A sailing vessel's keel swings aft under a hydraulic cylinder, and the same motion folds the wing through links. Two equal pieces, one on each flat side of the keel blade, join all of these.

Positions from the keel's pivot pin (35 mm), x forward, z up, keel down:
- Cylinder pin, 25 mm: (-100, 138)
- Link pin, 30 mm: (-182, -32)
- Four M10 bolts through the blade: x -34 and 2, z -105 and -185

Loads for the pair: the stalled cylinder pushes with 13.7 kN, and a blow on the wing puts 13.4 kN on the link pin. When the vessel is knocked flat, the bulb pulls the keel sideways with about 500 N, 1.26 m from the pivot. The keel swings through 72°.

The pieces work in sea water next to stainless pins. 100 a year.

The cylinder and the links act in the plane of the swing, so each piece is a flat plate. Ten millimetres of 6061-T6 gives the pins enough bearing: half the cylinder's push is 6.9 kN, which on 25 × 10 mm is 27 MPa, and the link pin's hole sees 22. The bulb's sideways pull, 500 × 1.26 = 630 N m, reaches the plates as a push in one and a pull in the other. Across the 32 mm blade their middles are 42 mm apart, which makes 15 kN each, or 43 MPa in the keel pin's 35 mm hole; the plate bears that too.

The worst moment comes if the keel jams in mid-swing, where the cylinder's lever is 170 mm: 13.7 × 0.17 / 2 = 1,160 N m per plate. The four blade bolts are 44 mm from the centre of their pattern, so each hole carries under 7 kN.

The outline wraps round the pins with radii of 50, 32 and 26 mm, and a 45 mm inner radius eases the corner between link pin and blade. A 70 mm hole in the middle saves weight and still leaves over 40 mm of plate to the outline and to the pins. An M6 thread takes a zinc anode. Laser cutting makes the outline; the holes for all three pins are bored for fit.

The part in build123d (millimetres):

```python
"""Yoke, drawn flat in the vessel's side view: x runs forward, y is the brief's z (up), and the keel's pivot pin is at KEEL, not at the origin."""

import math
from functools import cache
from build123d import *

KEEL = Vector(150, 1330)
KEEL_SWING = 72
RAM_STROKE = 200
LINK_ARM = 185
LINK_ANGLE = 190
KEEL_PIN = 35
YOKE_HUB = 50
LINK_PIN_D = 30
PLATE = 10
BLADE_BOLTS = (116, 152)
HEAD_BOLTS = (1145, 1225)
YOKE_ANODE = Vector(85, 1412)
Z = Vector(0, 0, 1)


def polar(radius, angle):
    return Vector(radius * math.cos(math.radians(angle)), radius * math.sin(math.radians(angle)))


LINK_PIN = KEEL + polar(LINK_ARM, LINK_ANGLE)
RAM_ARM = RAM_STROKE / 2 / math.sin(math.radians(KEEL_SWING / 2))  # at both ends of the stroke the piston stops inside its cylinder, so that its push loads no pin there
RAM_PIN = KEEL + polar(RAM_ARM, 90 + KEEL_SWING / 2)


def drill(d, depth, *places):
    """Plain holes down the z of each place."""
    with Locations(*places):
        add(Solid.make_cylinder(d / 2, depth + 1, Plane((0, 0, -depth))), mode=Mode.SUBTRACT)


def belt(*circles):
    """The face inside a belt laid anticlockwise round circles (x, y, radius); it passes inside those of negative radius."""
    centres, radii, edges = [Vector(c[0], c[1]) for c in circles], [c[2] for c in circles], []
    spans = [b - a for a, b in zip(centres, centres[1:] + centres[:1])]
    normals = [math.degrees(math.atan2(s.Y, s.X) - math.acos((p - q) / s.length)) for s, p, q in zip(spans, radii, radii[1:] + radii[:1])]
    for k, (centre, radius) in enumerate(zip(centres, radii)):
        sweep = (normals[k] - normals[k - 1]) % 360 - 360 * (radius < 0)
        if radius:
            edges.append(Edge.make_three_point_arc(*(centre + polar(radius, normals[k - 1] + sweep * t) for t in (0, 0.5, 1))))
        after = (k + 1) % len(circles)
        edges.append(Edge.make_line(centre + polar(radius, normals[k]), centres[after] + polar(radii[after], normals[k])))
    return Face(Wire(edges))


def round_at(point, radius):
    return point.X, point.Y, radius


def blade_bolts(rows):
    return [Vector(x, z) for x in BLADE_BOLTS for z in rows]


@cache
def make_yoke():
    with BuildPart() as part:
        extrude(belt(round_at(KEEL, YOKE_HUB), round_at(RAM_PIN, 32), round_at(LINK_PIN, 26), (50, 1225, -45), *((x, HEAD_BOLTS[0], 19) for x in BLADE_BOLTS)), PLATE, dir=Z)
        for d, spots in {KEEL_PIN: [KEEL], 25: [RAM_PIN], LINK_PIN_D: [LINK_PIN], 70: [Vector(50, 1355)], 10.5: blade_bolts(HEAD_BOLTS), 6: [YOKE_ANODE]}.items():
            drill(d, PLATE, *(Pos(spot + Z * PLATE) for spot in spots))
    return part.part


result = make_yoke()
```
